Soft edging runs along the sides of an adjustable bed's deck, and this piece pads one side of a section that ends at the knee. The section's board is 15 mm thick, its edge 35 mm inside the finished deck's edge, and it stops 18 mm from the knee hinge line, which is level with its underside. A 6 mm pad and a 1 mm top cloth lie on the board, and the edging's foam comes up level with them. The length to cover is 436 mm from that stop. A 1 mm stretch cloth wraps the edging and is stapled under the board 46 mm inside its edge. The edging should hide the steel below, down to about 90 mm under the board. At full lift the knee bends 55 degrees, closing underneath, with a matching piece on the other side of the joint. Each bed has two of this hand, 40,000 a year.

Dense foam, sawn to length from one continuous profile, keeps this cheap and needs no mould. The profile is 115 mm high and 70 mm wide. A step fits it round the board: 34 mm stands outside the board's edge and 36 mm lies under it, which gives two faces for glue and stays clear of the staples. The outer corners have a 27 mm radius, so the cloth draws over them smoothly.

The knee decides the end cut. Square ends would push about 27 mm each past the joint's middle at the bottom when it bends 55 degrees. So the end is sawn at 25 degrees, pivoting at the board's underside. It is cut back 43 mm at the bottom, which leaves roughly 20 mm between the two pieces at full bend. Above the board, the same cut runs 10 mm past the board's end and narrows the gap at the top. The far end is square.

The model, in OpenSCAD:

```openscad
// Knee foam A.

$fn = 96;

THIGH = 472;
PLY = 15;
PAD = 6;
CLOTH = 1;
TOP = PLY + PAD + CLOTH;
CROWN = TOP + CLOTH;
GAP = 18;
PANEL_IN = 35;
BORDER_H = 117;
BORDER_R = 28;
// the foam's inner face, its lower edge, its bevel at the knee
FOAM_W = 71;
FOAM_R = 10;
KNEE_RELIEF = 25;

// The border's rounded corners, from its inner lower edge round the outside; the deck's edge is at x = 0.
function bolster(inset) =
    let (low = CROWN - BORDER_H + inset)
    [
        [inset - FOAM_W - CLOTH, low, FOAM_R - inset],
        [-inset, low, BORDER_R - inset],
        [-inset, CROWN - inset, BORDER_R - inset]
    ];

// A quarter round in the square corner c = [x, z, radius], counterclockwise from the angle start.
function quarter(c, start) =
    let (
        steps = $fn / 4,
        mid = start + 45,
        centre = [c[0], c[1]] - c[2] * sqrt(2) * [cos(mid), sin(mid)]
    )
    [for (i = [0 : steps])
        let (a = start + 90 * i / steps)
        centre + c[2] * [cos(a), sin(a)]];

length = THIGH - 2 * GAP;
corners = bolster(CLOTH);

module bar() {
    translate([0, length / 2 + 20, 0])
        rotate([90, 0, 0])
            linear_extrude(length + 20)
                polygon(concat(
                    quarter(corners[0], 180),
                    quarter(corners[1], 270),
                    quarter(corners[2], 0),
                    [[-PANEL_IN, TOP], [-PANEL_IN, 0], [-FOAM_W, 0]]
                ));
}

// the bevel at the knee
module bevel() {
    lean = BORDER_H * tan(KNEE_RELIEF);
    translate([-FOAM_W - CLOTH, 0, 0])
        rotate([90, 0, 90])
            linear_extrude(FOAM_W + CLOTH)
                polygon([
                    [length / 2 - lean, -BORDER_H],
                    [length / 2 + BORDER_H, -BORDER_H],
                    [length / 2 + BORDER_H, BORDER_H],
                    [length / 2 + lean, BORDER_H]
                ]);
}

difference() {
    bar();
    bevel();
}
```
